- One sheet of the rotor core in a servo motor that peaks at 15 Nm and reverses often, so low inertia helps.
- The core is three packs end to end, 22 mm long each. Each carries one row of eight magnets, and each row must be turned 5° from the next to cancel cogging.
- Shaft: 21.035 mm across, with three 3 mm keys in one line, one a pack. The key tops stand 11.72 mm from the axis. Retaining compound fills the fit.
- Magnets: 13.4 mm wide, flat underneath, with the flat 17.7 mm from the axis. They are glued on and need placing sideways.
- Demand: 1,320,000 a year, preferably with one tool.

The keys lie in one line but the magnet rows must not. Rather than three different sheets, one sheet carries three key notches, at 22.5°, 152.5° and 252.5°. Measured from the pole before each, they lie at 22.5°, 17.5° and 27.5°, so a pack is staggered simply by choosing its notch.

At this number the sheets come from a progressive die, in 0.5 mm M400-50A with bonding varnish that makes 44 of them into a solid pack. The bore is punched to 21.08 mm, which leaves 0.045 mm for the compound and needs no later machining.

Each key takes 5 Nm at most, or 475 N at the shaft's surface. Over 17 × 1.2 mm that is 23 MPa.

Eight flats seat the magnets, and ribs 0.9 mm high between them set their places. Eight 3.6 mm holes on a 28 mm circle lower the inertia. They lie under the pole centres, where little flux runs round the core.

The model, in build123d:

```python
"""Rotor lamination."""

from math import cos, lcm, radians, sin
from build123d import *

SHEET = 0.5
TEETH = 12
BORE_D = 43
POLES, ROWS, CORE_SEAT_D, CORE_PLAY = 8, 3, 21.035, 0.045  # the packs' bore is punched to size, with play for retaining compound
CORE_KEY = 3
KEY_NOTCH = (3.05, 11.9)
AIR_GAP, BANDAGE_T, MAGNET_T, MAGNET_W = 0.5, 0.3, 3, 13.4
LIGHTENING_D, LIGHTENING_R = 3.6, 14  # holes that lower the inertia
CORE_BORE = CORE_SEAT_D + CORE_PLAY
STAGGER = 360 / lcm(TEETH, POLES) / ROWS  # each row is turned by a third of the cogging period, 5 degrees, so that their cogging cancels
MAGNET_OD = BORE_D - 2 * (AIR_GAP + BANDAGE_T)
MAGNET_U = MAGNET_OD / 2 - MAGNET_T


def polar(r, degrees):
    return r * cos(radians(degrees)), r * sin(radians(degrees))


def turned(corners, degrees):
    """Corners (x, y, ...) turned about the axis."""
    c, s = polar(1, degrees)
    return [(x * c - y * s, x * s + y * c, *rest) for x, y, *rest in corners]


def four(x, y):
    return [(x, y), (-x, y), (-x, -y), (x, -y)]


def outline(corners):
    """A flat shape through corners (x, y) or (x, y, radius)."""
    with BuildSketch() as shape:
        with BuildLine():
            Polyline([c[:2] for c in corners], close=True)
        make_face()
        for radius in sorted({c[2] for c in corners if len(c) > 2 and c[2]}):
            spots = [Vector(c[:2]) for c in corners if c[2:] == (radius,)]
            fillet([v for v in shape.vertices() if any((v.center() - s).length < 1e-4 for s in spots)], radius)
    return shape.sketch


POLE_ANGLES = [k * 360 / POLES for k in range(POLES)]
RIB_EDGE, RIB_U = MAGNET_W / 2 + 0.1, MAGNET_U + 0.9  # ribs between the flats place the magnets
ROTOR_CORNERS = [corner for angle in POLE_ANGLES for corner in
                 turned([(RIB_U, -RIB_EDGE, 0.3), (MAGNET_U, -RIB_EDGE, 0.25), (MAGNET_U, RIB_EDGE, 0.25), (RIB_U, RIB_EDGE, 0.3)], angle)]
ROW_ANGLES = [POLE_ANGLES[1] / 2 + (row - 1) * STAGGER for row in range(ROWS)]
KEY_NOTCH_ANGLES = [POLE_ANGLES[pole] - angle for pole, angle in zip((6, 1, 4), ROW_ANGLES)]
KEY_NOTCH_CORNERS = [(KEY_NOTCH[1] - CORE_KEY / 2 + u, v, 0.25) for u, v in four(CORE_KEY / 2, KEY_NOTCH[0] / 2)]

with BuildPart() as lamination:
    with BuildSketch():
        add(outline(ROTOR_CORNERS))
        Circle(CORE_BORE / 2, mode=Mode.SUBTRACT)
        for angle in KEY_NOTCH_ANGLES:
            add(outline(turned(KEY_NOTCH_CORNERS, angle)), mode=Mode.SUBTRACT)
        with PolarLocations(LIGHTENING_R, POLES):
            Circle(LIGHTENING_D / 2, mode=Mode.SUBTRACT)
    extrude(amount=SHEET)

result = lamination.part
```
